A gas strut lifts a hinged cover by a ball stud fixed through a plastic pane, 6 mm thick. The pane would creep and the stud work loose if the stud's tightening force squeezed it. I need the outer part of that joint.

Start from the pane's outer face. A steel bush, 9.8 mm across and tapped M6, comes through a 10 mm hole and ends 1.5 mm proud. Inside, its flange is 21 mm across. The stud's hexagon is 10 mm across flats, and its seat must lie 3 mm out, so that the strut runs parallel to the cover's side. The ball's middle is 11 mm beyond the seat, and the strut pushes on it with 170 N along the pane.

It is in plain view and is wiped with ethanol. Two per cover, 600 a year.

The tightening force has to go from stud to bush through metal only. The washer is 2.5 mm thick. From below it has a recess, 10 mm across and 1 mm deep, which leaves a floor of 1.5 mm and puts the stud's seat 3 mm out. On a pane of exactly 6 mm, the bush's end enters this and meets its floor while the rim is still 0.5 mm from the pane. Stud, floor and bush then form one solid stack, and the pane is held without being squeezed.

A rim that just reached a 6 mm pane would fail on a thicker one, and 6 mm polycarbonate sheet may be 0.3 mm over. To press even 0.1 mm out of the 268 mm² under the rim takes about 10 kN, and an M6 stud tightened to 7 N m gives about 6 kN, so the bush would never reach the floor and the pane would bear it all. So the rim stands 0.5 mm back, 0.3 mm for the sheet and 0.2 mm for what turning may vary in bush and recess. A bead of neutral silicone under the rim, laid before the stud is tightened, fills the gap, which is 0.5 mm on a 6 mm pane and at most 1 mm on a thin one.

The strut also tries to tip the joint: 170 N at 17 mm from the pane's middle is 2.9 N m. An outside diameter of 21 mm, equal to the bush's flange, spreads that over the same area on both faces. On the outer face it goes through the silicone, which must cure before the strut is snapped on.

The 6.4 mm hole clears the M6 stud. A 1 mm chamfer takes the sharp edge off the visible rim. It is turned from stainless bar, because a coating would be crushed under the hexagon.

CAD program (FreeCAD, mm):

```python
"""Strut washer."""

import FreeCAD as App
import Part
from FreeCAD import Vector

FRAME_WALL = 3
RIM_GAP = 0.5  # from the outer face of a 6 mm pane, z = 0, to the rim, so that a thicker pane isn't squeezed
STRUT_WASHER, WASHER_RECESS = (6.4, 21, FRAME_WALL - RIM_GAP), (10, 1.5)  # the recess's floor is measured from the pane


def ring(bore, outside, height):
    return Part.makeCylinder(outside / 2, height).cut(Part.makeCylinder(bore / 2, height))


washer = ring(*STRUT_WASHER).translated(Vector(0, 0, RIM_GAP))
top_circles = [e for e in washer.Edges
               if isinstance(e.Curve, Part.Circle) and abs(e.CenterOfMass.z - FRAME_WALL) < 0.01]
washer = washer.makeChamfer(1, [max(top_circles, key=lambda e: e.Curve.Radius)])

d, depth = WASHER_RECESS
washer = washer.cut(Part.makeCylinder(d / 2, depth))

result = washer
Part.show(result)
```
